- Visible roof of a round robot vacuum; carries its scanner and keys. 100,000 a year.
- Datum: robot's axis at the floor; x forward, y left, z up, mm.
- Chassis wall: radius 164, top at z 46. Screws of 2.9 rise at z 64 at (139.5,±34), (13,±143), (−138,±67.5), (104,84.5). Cups at (13,±143), 6.4 wide along x and 2 deep, and keys that rise 3 inside the wall locate the shell.
- Front bumper: outer radius 165.5, inner 162.5, top z 74.7, ends at x −6; moves back 4 and sideways 1.5. Its two sensors, in sockets 34 wide at z 58, reach in to (152.5,0) and (15,−150.3).
- Lid: 3.2 thick, radius 157, y ±99; hinge axis x −48.5, z 76.3; two 7 × 5 grommets at (−128,±77).
- Bin (y −92.5 to 58.5) and tank (y ±58.5) lift out between x −57 and radius 154.5. Ducts meet the bin at (−57,−12), z 29, 64 × 14, and at (−84,58.5), z 60, 34 × 15.
- Scanner: 58 head on the axis, ears at (±28,±24), z 72. Its guard's four posts: radius 34.4, at ±60° and ±120°.
- Keys: 13, at (72,±10); board screws at (72,±24), z 72.6. Sound outlet at (104,38).

So many seats in one visible skin call for injection moulding. ABS gives a glossy face and takes thread-forming screws.

The top lies at z 80.5, with a 2.5 mm roof stiffened by ribs 3 mm deep. The front brim has a radius of 160 mm, so it stands 5.5 mm behind the bumper's face. The bumper moves 4 mm, so a chair leg never meets the brim first. Below the brim the skirt steps back to 152 mm, clear of the moving bumper. Two notches in the skirt, up to z 67, pass the bumper's sensors: at full stroke the front one reaches back to 148.5 mm.

The lid lies in a recess 3.4 mm deep with a 0.4 mm gap at its sides and rear, and its knuckles turn in a trough. Along the hinge the gap is 4.7 mm at the top, so that the lid opens by 96° before it leans on the recess's edge. A scoop 26 mm wide lets a finger under its edge. Walls run down from the recess and line the way out for bin and tank, with a notch for the left duct and a tongue down to the front one.

Seven 6 mm bosses reach down to the chassis screws, so no screw shows from above. The pilot holes of the rear two stop at z 75.1, which leaves the floor of the lid's recess 2 mm thick. Under the open roof, at (139.5,±34), (13,±143) and (104,84.5), the same depth would leave plugs 5.4 mm thick, over twice the roof, and the glossy face would sink there. So these five holes run on to z 78.4, as those for the scanner and keys do, and leave 2.1 mm above them. The 61 mm scanner hole leaves 1.5 mm round the turning head.

The part in build123d (millimetres):

```python
"""Top shell."""

import math
from build123d import *

SKIN, WALL, THIN, RIB, DRAFT = 2.6, 2, 1.8, 1.6, 0.6
BIG, SMALL = 2.9, 2.2  # thread-forming screws
PILOT = {BIG: 2.3, SMALL: 1.75}
CLEAR = {BIG: 3.2, SMALL: 2.4}
BOSS = {BIG: 6, SMALL: 4.8}
COVE = 1  # radius of inside corners, about half a wall
SHUT_OFF = 3  # edges along which a mould's halves shut on each other lean by so many degrees
SQUEEZED = 2
BODY_R = 164
SEAM = 46
TOP = 80.5
ROOF = 2.5
TOP_ROUND = 4.5
NOTCH = 144  # x + |y| of the slanted steps behind the bumper's ends
TOP_NOSE_R, BRIM_R, BRIM_Z = 152, 160, 75  # the brim stays behind the bumper at full stroke
WELL_TOP = 64
WELLS = [(139.5, 34), (139.5, -34), (13, 143), (13, -143), (104, 84.5), (-138, 67.5), (-138, -67.5)]
EYE_L = 29
LOOK_Z = 58
SWAY = 1.5


def polar(r, angle, centre=(0, 0)):
    return centre[0] + r * math.cos(math.radians(angle)), centre[1] + r * math.sin(math.radians(angle))


def pairs(x, y):
    return [(x, y), (x, -y)]


THROAT_W = 64
THROAT_H = 14
THROAT_Y = -12
INLET_Z = 29
BOARD_T = 1.6
KEYS_X = 72
KEY_Y = 10
KEY_D = 13
KEY_SCREW_Y = 24
KEY_BOARD_Z = 71
SOUND_AT = (104, 38)
TURRET_POST_R = 34.4
TURRET_POSTS = (60, 120, -60, -120)
LASER_D = 58
LASER_EARS = (28, 24, 72)
BAY_FRONT, BAY_REAR, BAY_Y, BAY_RIGHT, BAY_CORNER, BAY_ROUND, BAY_R = -57, -111.5, 58.5, -92.5, (-97, -73), 7, 154.5
DENT_X, DENT_Y = -147.5, 18  # the bay makes room for the dock sensor and the lid's finger scoop
BIN_Z = (15, 72)
OUTLET_X = -84.25
OUTLET_W = 34
OUTLET_H = 15
OUTLET_Z = 60
BIN_GAP = 2.8
BIN_Y = -14
BIN_PIN = (2, 14)
BIN_KNUCKLE_R = 2.2
BIN_KNUCKLE_L = 12.5
BIN_HINGE_Y = 50
BIN_HINGE = (BAY_FRONT - BIN_GAP + BIN_KNUCKLE_R + 0.2, BIN_Z[1] + SQUEEZED + THIN - BIN_KNUCKLE_R)
LID_X, LID_Y, LID_R, LID_Z, LID_OPEN = -48.5, 99, 157, TOP - 3.2, 96
HINGE_Z = 76.3
HINGE_PIN = (3, 20)
LID_SEAT, TROUGH_Z = LID_Z - 0.2, 2 * HINGE_Z - TOP - 0.4
LID_STOP = LID_X + (TOP - HINGE_Z) * math.tan(math.radians(LID_OPEN / 2))  # the open lid leans on this edge of its recess
GROMMET, CATCHES = (3.6, 7, 5), pairs(-128, 77)  # two pegs of the lid stick in rubber grommets
SCOOP_W, SCOOP_Z = 26, 62
SIDES = (1, -1)


def rect(x0, x1, y0, y1, r=0):
    with BuildSketch() as s:
        with Locations(((x0 + x1) / 2, (y0 + y1) / 2)):
            RectangleRounded(abs(x1 - x0), abs(y1 - y0), r) if r else Rectangle(abs(x1 - x0), abs(y1 - y0))
    return s.sketch


def rects(w, h, *centres, r=0):
    with BuildSketch() as s:
        with Locations(*(centres or [(0, 0)])):
            RectangleRounded(w, h, r) if r else Rectangle(w, h)
    return s.sketch


def discs(d, *centres):
    with BuildSketch() as s:
        with Locations(*(centres or [(0, 0)])):
            Circle(d / 2)
    return s.sketch


def outline(*corners):
    """A polygon; a third number rounds that corner."""
    area = sum(a[0] * b[1] - a[1] * b[0] for a, b in zip(corners, corners[1:] + corners[:1]))
    with BuildSketch() as s:
        Polygon(*[c[:2] for c in (corners if area > 0 else corners[::-1])], align=None)
        for c in corners:
            if len(c) > 2:
                fillet(s.vertices().sort_by_distance((*c[:2], 0))[0], c[2])
    return s.sketch


def rounded(sketch, r):
    with BuildSketch() as s:
        add(sketch)
        fillet(s.vertices(), r)
    return s.sketch


def both(sketch):
    """A sketch and its twin on the robot's other side."""
    return [sketch, sketch.mirror(Plane.XZ)]


def prisms(sketches, z0, z1, draft=DRAFT, plane=Plane.XY):
    """Extrusions from z0 to z1 that narrow toward z1."""
    solids, way = [], math.copysign(1, z1 - z0)
    for face in (f for s in (sketches if isinstance(sketches, list) else [sketches]) for f in s.faces()):
        solid = Solid.extrude(Pos(0, 0, z0) * face, (0, 0, z1 - z0))
        if draft:
            solid = solid.draft([f for f in solid.faces() if abs(f.normal_at().Z) < 0.5], Plane((0, 0, z0), z_dir=(0, 0, way)), draft)
        solids.append(plane.location * solid)
    return solids


def pad(sketches, z0, z1, draft=DRAFT, plane=Plane.XY, mode=Mode.ADD):
    add(prisms(sketches, z0, z1, draft, plane), mode=mode)


def pocket(sketches, z0, z1, draft=DRAFT, plane=Plane.XY):
    pad(sketches, z0, z1, draft, plane, Mode.SUBTRACT)


def holes(d, centres, z0, z1, plane=Plane.XY):
    pocket([discs(d, c) for c in centres], z0, z1, 0, plane)


def across(sketch, y0, y1):
    """A side view (x, z) extruded from y0 to y1."""
    return prisms(sketch, -y0, -y1, 0, Plane.XZ)


def turned(*profile, mode=Mode.ADD):
    """A profile (r, z) revolved about Z."""
    revolve(Plane.XZ * outline(*profile), Axis.Z, mode=mode)


def bosses(screw, centres, root, top):
    pad([discs(BOSS[screw], c) for c in centres], top, root, -DRAFT)


def pilots(screw, centres, mouth, end):
    """Tapered holes for thread-forming screws."""
    pocket([discs(PILOT[screw] + 0.12, c) for c in centres], mouth, end, 0.7)


def inside_corners(builder, z=None):
    """The sharp inside edges of the piece so far; with z, those that lie at that height."""
    beside = {}
    for face in builder.faces():
        for edge in face.edges():
            if z is None or all(abs((edge @ u).Z - z) < 0.01 for u in (0, 0.5, 1)):
                beside.setdefault(edge, []).append((face.normal_at(edge @ 0.5), edge % 0.5))
    return [edge for edge, ((normal, along), *other) in beside.items() if other and normal.cross(along).dot(other[0][0]) > 0.5]


def rounded_end(sketch, z0, z1, r=COVE):
    """An extrusion whose rim at z1 is rounded."""
    solid = prisms(sketch, z0, z1)[0]
    return solid.fillet(r, solid.faces().sort_by(Axis.Z)[-1 if z1 > z0 else 0].edges())


def bumper_zone(r, inset=0):
    """All that lies outside radius r and ahead of the two slanted steps."""
    c = NOTCH - inset * math.sqrt(2)
    return outline((c - 175, 175), (c - 120, 120), (c - 120, -120), (c - 175, -175), (200, -175), (200, 175)) - Rot(0, 0, 180) * discs(2 * (r - inset))


def bin_outline(grow=0, sharp=False):
    front, rear, right, left = BAY_FRONT + grow, BAY_REAR - grow, BAY_RIGHT - grow, BAY_Y + grow
    corners = outline((front, left), (rear, left), (rear, BAY_CORNER[1] - grow / 3), (BAY_CORNER[0] - grow / 2, right), (front, right))
    return corners if sharp else rounded(corners, BAY_ROUND + grow)


def tank_outline(grow=0, front=None):
    front, x, y = front or BAY_REAR + grow, DENT_X - grow, DENT_Y - 0.4 * grow
    dent = outline((x, y), (x - 15, y + 15), (x - 15, -y - 15), (x, -y))
    return rounded((rect(-BODY_R, front, -BAY_Y - grow, BAY_Y + grow) & discs(2 * (BAY_R + grow))) - dent, 5 + grow)


def bay_outline(grow=0):
    """Bin and tank together; outside the wall, the corner between them is rounded."""
    with BuildSketch() as s:
        add([bin_outline(grow), tank_outline(grow, BAY_REAR + 15)])
        if grow >= WALL:
            fillet(s.vertices().sort_by_distance((BAY_REAR - grow, -BAY_Y - grow, 0))[0], 1.5 * COVE)
    return s.sketch


def cradle(d, x, z, way):
    """Side view of a half-round seat that opens up (1) or down (-1)."""
    flare = 30 * math.tan(math.radians(1))
    return discs(d, (x, z)) + outline((x - d / 2, z), (x + d / 2, z), (x + d / 2 + flare, z + way * 30), (x - d / 2 - flare, z + way * 30))


def lid_outline(grow=0, front=LID_X):
    return rounded(rect(-BODY_R, front + 10, -LID_Y - grow, LID_Y + grow) & discs(2 * (LID_R + grow)), 8 + grow) & rect(-BODY_R, front, -BODY_R, BODY_R)


def laser_ears():
    return [(sx * LASER_EARS[0], sy * LASER_EARS[1]) for sx in SIDES for sy in SIDES]


def turret_posts():
    return [polar(TURRET_POST_R, a) for a in TURRET_POSTS]


def brim_flank():
    """Profile (r, z) from below the seam up to the brim's lower edge."""
    r = BRIM_R + (TOP - BRIM_Z) * math.tan(math.radians(DRAFT))
    return [(r + (BRIM_Z - SEAM + 2) * math.tan(math.radians(SHUT_OFF)), SEAM - 2), (r, BRIM_Z)]


def hinge_grooves(grow=0):
    """They pass the bin's hinges down the bay's wall."""
    return [rect(BAY_FRONT - 1, BIN_HINGE[0] + BIN_KNUCKLE_R + 0.6 + grow, y - side * (BIN_KNUCKLE_L + 0.7 + grow), y + side * (BIN_PIN[1] / 2 + 2.2 + grow)) for side, y in zip(SIDES, bin_hinges())]


def hinge_blocks():
    """The ends of the lid's hinge trough."""
    return prisms(both(rect(LID_X - 5.3, LID_X + 5.3, LID_Y - 1, LID_Y + 5.8)), TOP, TROUGH_Z + 0.5, SHUT_OFF)


def gutter(grow, top, rear=None):
    """The trough in which the lid's knuckles turn; grown by a wall, its rear runs into the bay's."""
    solid = prisms(rect(rear or LID_X - TOP + HINGE_Z - 0.4 - grow, LID_STOP - 0.1 + grow, -LID_Y - 0.3 - grow, LID_Y + 0.3 + grow), top, TROUGH_Z - grow)[0]
    corners = solid.edges().filter_by(Axis.Y).group_by(Axis.Z)[0].sort_by(Axis.X)
    return solid.fillet(COVE + grow, corners[-1:] if grow else corners)


def duct_notch():
    """The fan duct's way through the bay's upper wall."""
    top = OUTLET_Z + OUTLET_H / 2 + 2.3
    inner = BAY_Y + 0.3 - (LID_SEAT - top) * math.tan(math.radians(DRAFT))
    return prisms(rect(OUTLET_X - OUTLET_W / 2 - 2.2, OUTLET_X + OUTLET_W / 2 + 2.2, inner, BAY_Y + 4), top, SEAM - 1, -SHUT_OFF)


def bin_hinges():
    return [BIN_Y + side * BIN_HINGE_Y for side in SIDES]


under, lean = TOP - ROOF, (TOP - SEAM) * math.tan(math.radians(DRAFT))
seat, edge = LID_SEAT, LID_STOP
room = rounded_end(rounded(discs(2 * (BODY_R - SKIN)) - bumper_zone(TOP_NOSE_R, SKIN), TOP_ROUND - ROOF), SEAM - 1, under, 1.5 * COVE)
with BuildPart() as ahead:
    pad(bumper_zone(BRIM_R - 10, 0.3), SEAM - 1, TOP + 1, -DRAFT)
    turned((0, SEAM - 2), *brim_flank(), (BRIM_R, TOP, 3), (0, TOP), mode=Mode.SUBTRACT)
with BuildPart() as recess:
    pad(lid_outline(0.4 + WALL, edge + WALL), under + 1, seat - WALL)
    pad(bay_outline(WALL + 0.3), seat - 1, SEAM)
    fillet(inside_corners(recess, seat - WALL), COVE)
    add(gutter(WALL, seat - 1, rear=BAY_FRONT + 1.5))
with BuildPart() as p:
    turned((0, SEAM), (BODY_R, SEAM), (BODY_R - lean, TOP, TOP_ROUND), (0, TOP))
    add(ahead.part, mode=Mode.SUBTRACT)
    # The front skirt and its brim stand back, to leave the bumper its travel
    pocket(bumper_zone(TOP_NOSE_R) & discs(2 * (BRIM_R - 2.4)), SEAM - 1, under)
    pocket(bumper_zone(BRIM_R - 5, -0.1), SEAM - 1, BRIM_Z)
    add(room, mode=Mode.SUBTRACT)
    fillet([e for e in inside_corners(p, under) if e.geom_type == GeomType.CIRCLE and e.radius < TOP_NOSE_R + 1], COVE)
    # Lid recess with its hinge trough, and the bay's upper wall
    add(recess.part)
    fillet([e for e in inside_corners(p, under) if e.geom_type == GeomType.LINE and e.length > 2 * LID_Y], COVE)
    add(hinge_blocks())
    pad(hinge_grooves(RIB), seat - 1, SEAM)
    pad(rect(-BODY_R, DENT_X - 1, -SCOOP_W / 2 - WALL, SCOOP_W / 2 + WALL) & discs(2 * BODY_R - SKIN), under + 0.1, SCOOP_Z - WALL)
    pad(discs(GROMMET[1] + 3.2, *CATCHES), seat - 1, seat - GROMMET[2] - 1.5)
    pad([rect(38, 138, y - 0.7, y + 0.7) for y in (-48, 48)] + [rect(x - 0.7, x + 0.7, -half, half) for x, half in ((97, 72), (128, 50))], under, under - 3)
    bosses(BIG, WELLS, under + 0.5, WELL_TOP)
    bosses(SMALL, laser_ears(), under + 1, LASER_EARS[2])
    bosses(SMALL, pairs(KEYS_X, KEY_SCREW_Y), under + 1, KEY_BOARD_Z + BOARD_T)
    pocket(lid_outline(0.4, edge), TOP, seat)
    add(gutter(0, seat), mode=Mode.SUBTRACT)
    pocket(bay_outline(0.3), seat, SEAM - 1)
    # A finger gets under the lid's edge in this scoop; two grooves pass the bin's hinges
    add(rounded_end(rect(-BODY_R - 8, DENT_X - WALL - 0.4, -SCOOP_W / 2, SCOOP_W / 2, 4), TOP, SCOOP_Z), mode=Mode.SUBTRACT)
    pocket(hinge_grooves(), seat, SEAM - 1)
    # A pointed tongue finds its way between the duct's flanges, and backs them
    tongue, tip = rect(BAY_FRONT + 0.05, BAY_FRONT + WALL - 0.1, THROAT_Y - THROAT_W / 2 - 2.2, THROAT_Y + THROAT_W / 2 + 2.2), INLET_Z + THROAT_H / 2 + 2.5
    add(prisms(tongue, SEAM + 0.5, tip)[0] & across(outline((BAY_FRONT + 0.7, tip), (BAY_FRONT + 1.3, tip), (BAY_FRONT + 4.3, tip + 10), (BAY_FRONT - 2.3, tip + 10)), -BAY_Y, BAY_Y)[0])
    holes(GROMMET[1] - 0.2, CATCHES, seat - GROMMET[2], seat)
    # Each hinge pin lies in a slot of the trough's end, and on under the top
    add([block & across(cradle(HINGE_PIN[0] + 0.2, LID_X, HINGE_Z, 1), -BODY_R, BODY_R)[0] for block in hinge_blocks()], mode=Mode.SUBTRACT)
    add(duct_notch(), mode=Mode.SUBTRACT)
    pocket([rects(8, EYE_L + 7 + 2 * SWAY, (TOP_NOSE_R - 1, 0)), outline((-7, -149), (5, -147.5), (18, -147), (37, -142), (37, -156), (-7, -156))], LOOK_Z + 9, SEAM - 1, -DRAFT)
    holes(LASER_D + 3, [(0, 0)], under - 1, TOP)
    holes(KEY_D + 0.6, pairs(KEYS_X, KEY_Y), under - 1, TOP)
    holes(CLEAR[BIG], turret_posts(), under - 1, TOP)
    holes(2, [SOUND_AT, *[polar(4, 60 * k, SOUND_AT) for k in range(6)]], under - 1, TOP)
    # Five pilots run on into the open roof, so that no thick plug sinks its face; the rear two stop under the lid's recess
    pilots(BIG, WELLS[:5], WELL_TOP, under + 0.4)
    pilots(BIG, WELLS[5:], WELL_TOP, seat - WALL)
    holes(PILOT[SMALL], laser_ears() + pairs(KEYS_X, KEY_SCREW_Y), WELL_TOP, under + 0.4)

result = p.part
```
